Inside a 54 mm air cylinder a vertical shaft crosses the bore, and a piston arm slides past it on each side. We need a guide below the shaft's lever that keeps the arms from leaning inward.

Datum: where shaft and bore axes cross; Z up, Y along the bore. The arms' flat faces run along Y at X ±10.5 and press inward with up to 1,010 N each. The shaft is 18.4 mm across above Z -17 and 24.9 below it, and turns 90 degrees. The lever's underside turns at Z -7.5. The guide is slid in along the bore before the shaft exists, and must stand upright by itself until the shaft comes up through it. Arms vary a little in squareness. Greased, -20 to +80 °C, 10,000 a year.

Acetal slides well on both aluminium and stainless steel, and moulding gives the whole shape in one shot. The guide is a frame round the shaft, 20.7 mm wide, so each arm has 0.15 mm of play. It is 31 long, which steadies the arms along Y.

Only about 1 mm of plastic fits between arm and shaft. It works in compression with the shaft behind it, and the bore leans by the same 0.5 degree draft as the flats, so that this wall is parallel. The bore is 18.6 mm, loose on the shaft: nothing fastens the guide, and it squares itself to the arms.

Two feet, shaped to the cylinder's floor, hold it up during assembly. The notch between them is 24 mm wide and the ends are cored to 2.2 mm walls, which leaves room for the shaft's thick foot. The top stops 0.4 mm short of the lever.

The model, in build123d:

```python
"""Lower guide. It stands on two feet, astride the shaft's foot, and is free to square itself to the arms.

Drawn upside down: the origin is the middle of its top face, at Z -7.9 of the brief, and z runs down to the feet.
"""

from math import radians, tan
from build123d import *

LEAD_IN = 0.5
EDGE_BREAK = 0.15
BORE_D = 54
YOKE_T = 15
WAIST_D = 18.4
GUIDE_FACE = 10.5  # from the shaft's axis to each arm's flat face
GUIDE_L, GUIDE_H, GUIDE_WALL, GUIDE_CORNER_R, GUIDE_DRAFT = 31, 8.7, 2.2, 4, 0.5
GUIDE_NOTCH, GUIDE_BLEND = 24, 0.8  # between the lower guide's feet
GUIDE_PLAY, GUIDE_BORE_PLAY, END_PLAY = 0.3, 0.2, 0.4
GUIDE_Z = YOKE_T / 2 + END_PLAY  # from the bore's axis


def slope(angle):
    return tan(radians(angle))


def rounded_outline(corners):
    """A face from corners (x, y, radius)."""
    with BuildSketch() as outline:
        Polygon(*[corner[:2] for corner in corners], align=None)
        for x, y, radius in corners:
            if radius:
                fillet(outline.vertices().sort_by_distance((x, y, 0))[0], radius)
    return outline.sketch


def turned(profile):
    """A solid of revolution about z from points (radius, z) or (radius, z, fillet)."""
    half = rounded_outline([(*point, 0)[:3] for point in profile])
    with BuildPart() as solid:
        revolve(Plane.XZ * half, Axis.Z)
    return solid.part


def guide_frame(bore):
    """A frame round the shaft, out to the cylinder's wall; the piston arms slide on its two flats."""
    width, height = 2 * GUIDE_FACE - GUIDE_PLAY, BORE_D / 2 - GUIDE_Z
    with BuildPart() as frame:
        with BuildSketch():
            RectangleRounded(width, GUIDE_L, GUIDE_CORNER_R)
        extrude(amount=height, taper=GUIDE_DRAFT)
        with Locations((0, 0, -GUIDE_Z)):
            Cylinder(BORE_D / 2, 2 * GUIDE_L, rotation=(90, 0, 0), mode=Mode.INTERSECT)
        # both ends are cored to an even wall
        with BuildSketch() as cores:
            RectangleRounded(width - 2 * GUIDE_WALL, GUIDE_L - 2 * GUIDE_WALL, GUIDE_CORNER_R - GUIDE_WALL)
            Circle(bore / 2 + GUIDE_WALL, mode=Mode.SUBTRACT)
            fillet([v for v in cores.vertices() if abs(v.Y) < bore / 2 + GUIDE_BLEND], GUIDE_BLEND)
        extrude(amount=height, dir=(0, 0, 1), taper=-GUIDE_DRAFT, mode=Mode.SUBTRACT)
    return frame.part


bore = (WAIST_D + GUIDE_BORE_PLAY) / 2
frame, mouth = guide_frame(2 * bore), bore + (GUIDE_H - LEAD_IN) * slope(GUIDE_DRAFT)
with BuildPart() as guide:
    add(frame)
    with BuildSketch(Plane.YZ) as notch, Locations((0, GUIDE_H)):
        Trapezoid(GUIDE_NOTCH, BORE_D / 2, 90 + GUIDE_DRAFT, align=(Align.CENTER, Align.MIN))
        fillet(notch.vertices(), GUIDE_BLEND)
    extrude(amount=GUIDE_L, both=True, mode=Mode.SUBTRACT)
    # the bore leans as the flats do, so that the wall between arm and shaft is parallel
    add(turned([(0, 0), (mouth + EDGE_BREAK, 0), (mouth, EDGE_BREAK), (bore, GUIDE_H - LEAD_IN), (bore + LEAD_IN, GUIDE_H), (0, GUIDE_H)]),
        mode=Mode.SUBTRACT)

result = guide.part
```
